A robot servo used indoors needs its rear lid, 100,000 a year, which also carries a free-turning pivot and the cable's way out. Measured from the output axis at the outer face, the lid covers x −11.25 to 35.25, y ±14.25 and z 0 to 5.5, with 2.5 mm countersunk screws at x −8 and 32, y ±11; inside, a 17 mm motor at (24.5, 0) ends at z 2.9, its 5 mm tail at z 2.0 and its terminals, at x 30, at z 1.5. On the axis sit a 20.5 mm ring reaching in to z 1.1, its 12.8 mm lip to z 1.9, and a fixed 9.9 mm journal to z 2.9, held by a 2.5 mm screw whose tip is at z 9.7, under 15 N from the link; three 1.9 mm wires run there from sockets at x 14.25, y ±10.4, below a 10.3 mm wide snap-on cover, and pulling a plug drags on the circuit board at z 13. The motor's four 0.8 mm leads run beneath its end at z 1.7 and rise at x 15.1 to a plug at x 14.2, z 7.4. The outer face also needs four blind holes, 1.6 mm across and 1.7 mm deep, at (−2.6, ±12) and (32, ±5.6).

The cable and the motor want the same space, so the lid is shaped round both. A band 4.3 mm deep crosses it under the cover and opens right through at the two sockets. A hood left standing in the band covers the motor's end and its rising leads, and a groove leads from the band to the pivot.

The pivot's seat steps down with its ring and journal, and the wall behind follows at about 1.2 mm. A central boss to z 10.2 gives the screw its thread.

Four angled legs beside the sockets end 0.15 mm short of the board. They catch it when a plug is pulled, yet a thick board can't hold the seam open. The band's mouth slopes at 30° to lead the cover's barbs in.

I use PA6-GF30 for the screw boss and thin floors. All features lie along the axis, so the mould simply opens and shuts.

The part in build123d (millimetres):

```python
"""Back shell."""

from math import radians, tan
from build123d import *

length, width, depth = 46.5, 28.5, 34
horn_end = -11.25
mid_x = horn_end + length / 2
corner_chamfer, edge_break = 2, 0.3
back_seam = 5.5
front_seam = depth - back_seam
pocket_r, pocket_depth = 3.25, 3
screw_pitch = (40, 22)
corners = [(mid_x + i * screw_pitch[0] / 2, j * screw_pitch[1] / 2) for i in (-1, 1) for j in (-1, 1)]
draft = 0.6
lid_wall = 1.7
skin = 1.2
rim, lip_h, lip_play = 0.8, 0.8, 0.1  # rebated joint between the shells
post_hole_d = 2.15
lead_in, blend_r = 0.3, 0.4
back_holes, back_hole_d, back_hole_depth = [(x, j * y) for x, y in ((-2.6, 12), (32, 5.6)) for j in (-1, 1)], 1.6, 1.7
hole_floor = 0.9
screw_head_d = 4.5
screw_rim = 0.4
screw_hole_d = 2.7
countersink_depth = 1.3
recess_d = 21
band_x0, band_x1 = 9, 19.5
band_x, band_w = (band_x0 + band_x1) / 2, band_x1 - band_x0
band_floor = back_seam - skin
band_half = 8.4  # the floor ends here, at the sockets
notch_h = 0.6
mouth_angle = 30
mouth_w = 0.4
tongue, hood_t = ((13.1, 3.2), (band_x1, 8.5)), 1.1  # the back shell's hood over the motor
groove = ((2.4, 2.4), (band_x0 + 0.2, 6.6))  # cable way from the band to the idler cap
leg_t, leg_return = 1, 2.6  # legs that catch the board when a plug is pulled
idler_proud, idler_h, idler_bore = 2, 3.1, 10.2
collar_d = 12.8
collar_h = 0.8
cap_floor_z = 2.9
idler_play = 0.2
cap_gate_at, gate_well_d, gate_well_depth = (0, 3.7), 2.2, 0.6  # the cap is gated on its inner end; a well in the back shell takes the vestige
cap_key = (1.2, 1.6, 0.8)
idler_boss_d = 5.4
idler_boss_top = 10.2
deck_top, deck_t = 22.1, 1.2
deck_under = deck_top - deck_t
motor_x = 24.5
motor_d = 17
motor_length = 18
terminal_x = 5.5
terminal_pitch = 3
terminal_relief = 0.3
motor_play = 0.2
board_z = 13
board_half = 12.6
board_play = 0.15
output_at, motor_at = (0, 0), (motor_x, 0)


def case_plan(inset=0):
    """The case seen along the axis, or a line that far inside it."""
    with BuildSketch() as plan:
        with Locations((mid_x, 0)):
            Rectangle(length - 2 * inset, width - 2 * inset)
        chamfer(plan.vertices(), corner_chamfer - inset * (2 - 2**0.5))
    return plan.sketch


def corner_plan(r):
    """The four corners, each rounded about its screw and open to the outside."""
    reach = 6
    with BuildSketch() as plan:
        with Locations(*[(x + (reach if x > mid_x else -reach), y + (reach if y > 0 else -reach)) for x, y in corners]):
            RectangleRounded(2 * (reach + r), 2 * (reach + r), r)
    return plan.sketch


def room_plan(inset, corner_r, blend=0):
    """The room inside a shell, between its corner posts."""
    posts = corner_plan(corner_r)
    with BuildSketch() as plan:
        with Locations((mid_x, 0)):
            Rectangle(length - 2 * inset, width - 2 * inset)
        add(posts, mode=Mode.SUBTRACT)
        if blend:
            fillet([v for v in plan.vertices() if min(length / 2 - abs(v.X - mid_x), width / 2 - abs(v.Y)) < inset + 0.01], blend)
    return plan.sketch


def blocks(places, x_size, y_size, r=0):
    with BuildSketch() as plan:
        with Locations(*places):
            RectangleRounded(x_size, y_size, r) if r else Rectangle(x_size, y_size)
    return plan.sketch


def wedge_plan(narrow, wide, x_end, grow=0):
    """A trapezoid on the centre line that widens toward +x and runs on to x_end."""
    half = [(narrow[0] - grow, narrow[1] + grow / 2), (wide[0] - grow / 2, wide[1] + grow), (x_end, wide[1] + grow)]
    with BuildSketch() as plan:
        Polygon(*[(x, -y) for x, y in half], *half[::-1], align=None)
    return plan.sketch


def drafted(plan, z0, z1, mode=Mode.ADD, angle=draft):
    """Extrudes a plan from z0 to z1, narrowing on the way."""
    for face in plan.faces():
        face = face.moved(Location((0, 0, z0)))
        extrude(face if face.normal_at().Z * (z1 - z0) > 0 else -face, abs(z1 - z0), taper=angle, mode=mode)


def hollow(inset, corner_r, rim_z, floor_z):
    """Cores a shell out from its rim to its floor, with draft and blended corners."""
    with BuildPart(mode=Mode.PRIVATE) as room:
        drafted(room_plan(inset, corner_r, 1.5 * blend_r), rim_z, rim_z - abs(floor_z - rim_z))
        fillet(room.edges().group_by(Axis.Z)[0], blend_r)
    add(room.part if floor_z < rim_z else room.part.mirror(Plane.XY.offset(rim_z)), mode=Mode.SUBTRACT)


def turned(points, at=((0, 0),), mode=Mode.ADD):
    """Revolves a section of (radius, z) points about upright axes."""
    with BuildPart(mode=Mode.PRIVATE) as body:
        with BuildSketch(Plane.XZ):
            Polygon(*points, align=None)
        revolve(axis=Axis.Z)
    with Locations(*at):
        add(body.part, mode=mode)


def boss(at, d, z0, z1, mode=Mode.ADD, angle=draft):
    """Round bosses or recesses, d across at z0 and narrowing toward z1."""
    turned([(0, z0), (d / 2, z0), (d / 2 - abs(z1 - z0) * tan(radians(angle)), z1), (0, z1)], at, mode)


def seat(at, d, z0, z1, lead=lead_in, angle=0):
    """Holes from a chamfered mouth at z0 to z1."""
    way, lean = 1 if z1 > z0 else -1, (abs(z1 - z0) - lead) * tan(radians(angle))
    turned([(0, z0), (d / 2 + lead, z0), (d / 2, z0 + way * lead), (d / 2 - lean, z1), (0, z1)], at, Mode.SUBTRACT)


def lid_blank():
    """The drafted block with its corner pockets, broken edges and lip. It is built at the case's other face, z = depth, and mirrored into place below."""
    floor, inside = depth - pocket_depth, case_plan(0.2).face()
    with BuildPart() as lid:
        drafted(case_plan(), front_seam, depth)
        chamfer(lid.edges().group_by(Axis.Z)[-1], edge_break)
        drafted(corner_plan(pocket_r), depth, floor, Mode.SUBTRACT)
        rims = lid.edges().filter_by_position(Axis.Z, floor - 0.01, floor + 0.01).filter_by(GeomType.LINE)
        chamfer([e for e in rims if not inside.is_inside((e.center().X, e.center().Y, 0))], edge_break)
        drafted(case_plan(rim + lip_play), front_seam, front_seam - lip_h, angle=3)
    return lid.part


def countersinks(floor, way):
    """Seats of the case screws, going that way from the pockets' floors."""
    head_r, hole_r, rim_h = screw_head_d / 2 + 0.1, screw_hole_d / 2, screw_rim - 0.1
    section = [(0, 0), (head_r, 0), (head_r, rim_h), (hole_r, countersink_depth), (hole_r, 4), (0, 4)]
    turned([(r, floor + way * z) for r, z in section], corners, Mode.SUBTRACT)


seat_floor, band_wall = idler_h - idler_proud + idler_play, notch_h + leg_t
within = room_plan(1, pocket_r + skin / 2)
with BuildPart() as shell:
    add(lid_blank().mirror(Plane.XY.offset(depth / 2)))
    hollow(lid_wall, pocket_r + skin, back_seam + lip_h, skin)
    # Walls behind the idler's seat, the cable groove and the band
    drafted(blocks([(0, 0)], 2 * band_x, width) & within, skin, seat_floor + skin, angle=0)
    boss([output_at], collar_d + 2 * (idler_play + skin), seat_floor + skin, seat_floor + collar_h + skin)
    boss([output_at], idler_bore + 2 * skin, seat_floor + skin, cap_floor_z + skin)
    drafted(wedge_plan(*groove, band_x, skin), skin, back_seam)
    drafted(blocks([(band_x, 0)], band_w + 2 * band_wall + 0.2, width) & within, skin, back_seam)
    drafted(wedge_plan(*tongue, motor_x, -hood_t), back_seam, skin, Mode.SUBTRACT)
    boss([output_at], idler_boss_d, cap_floor_z + skin, idler_boss_top)
    boss([cap_gate_at], gate_well_d + skin, cap_floor_z + skin, cap_floor_z + skin + gate_well_depth)
    boss([at for at in back_holes if at[0] > mid_x], back_hole_d + 2, skin, back_hole_depth + hole_floor)
    drafted(blocks([(band_x, 0)], band_w + 2 * notch_h, width), back_seam, back_seam + lip_h, Mode.SUBTRACT, 0)
    # Legs beside the sockets; they stop short of the board, so that a thick one can't hold the seam open
    for i in (-1, 1):
        for j in (-1, 1):
            x = band_x + i * (band_w / 2 + band_wall)
            drafted(blocks([(x - i * leg_t / 2, j * (board_half + band_half) / 2 - j * 0.3)], leg_t, board_half - band_half + 0.6), back_seam, board_z - board_play)
            drafted(blocks([(x - i * (leg_return / 2 + 0.6), j * (band_half - 0.1 - leg_t / 2))], leg_return, leg_t), back_seam, board_z - board_play)
    # Room for the motor and its terminals
    boss([motor_at], motor_d + 4 * motor_play, board_z, deck_under - motor_length - 2 * motor_play, Mode.SUBTRACT)
    boss([(motor_x + terminal_x, 0)], terminal_pitch + 2, skin, skin - terminal_relief, Mode.SUBTRACT, 0)
    # Cable band round the motor's hood, open at both sockets
    band = blocks([(band_x, 0)], band_w + 0.1, width + 2)
    drafted(band - wedge_plan(*tongue, motor_x), 0, band_floor, Mode.SUBTRACT)
    drafted(band - blocks([(band_x, 0)], length, 2 * band_half), 0, back_seam, Mode.SUBTRACT)
    # Slopes at the band's mouth that lead the cover's barbs in
    with BuildSketch(*[Plane.XZ.offset(j * width / 2) for j in (-1, 1)]):
        with Locations((band_x, 0)):
            Trapezoid(band_w + 2 * mouth_w, 2 * mouth_w, 90 - mouth_angle, align=(Align.CENTER, Align.MIN))
    extrude(amount=lid_wall, both=True, mode=Mode.SUBTRACT)
    # Idler's seat, cable groove, the cap's key, gate well and screw hole
    boss([output_at], recess_d, 0, seat_floor, Mode.SUBTRACT)
    boss([output_at], collar_d + 2 * idler_play, seat_floor, seat_floor + collar_h, Mode.SUBTRACT)
    boss([output_at], idler_bore, seat_floor, cap_floor_z, Mode.SUBTRACT)
    drafted(wedge_plan(*groove, band_x0 + 1), 0, band_floor, Mode.SUBTRACT)
    drafted(blocks([(-idler_bore / 2, 0)], 2 * cap_key[0], cap_key[1]), cap_floor_z, cap_floor_z - cap_key[2], angle=0)
    boss([cap_gate_at], gate_well_d, cap_floor_z, cap_floor_z + gate_well_depth, Mode.SUBTRACT)
    seat([output_at], post_hole_d, cap_floor_z, idler_boss_top, angle=draft)
    boss(back_holes, back_hole_d, 0, back_hole_depth, Mode.SUBTRACT)
    countersinks(pocket_depth, 1)

result = shell.part
```
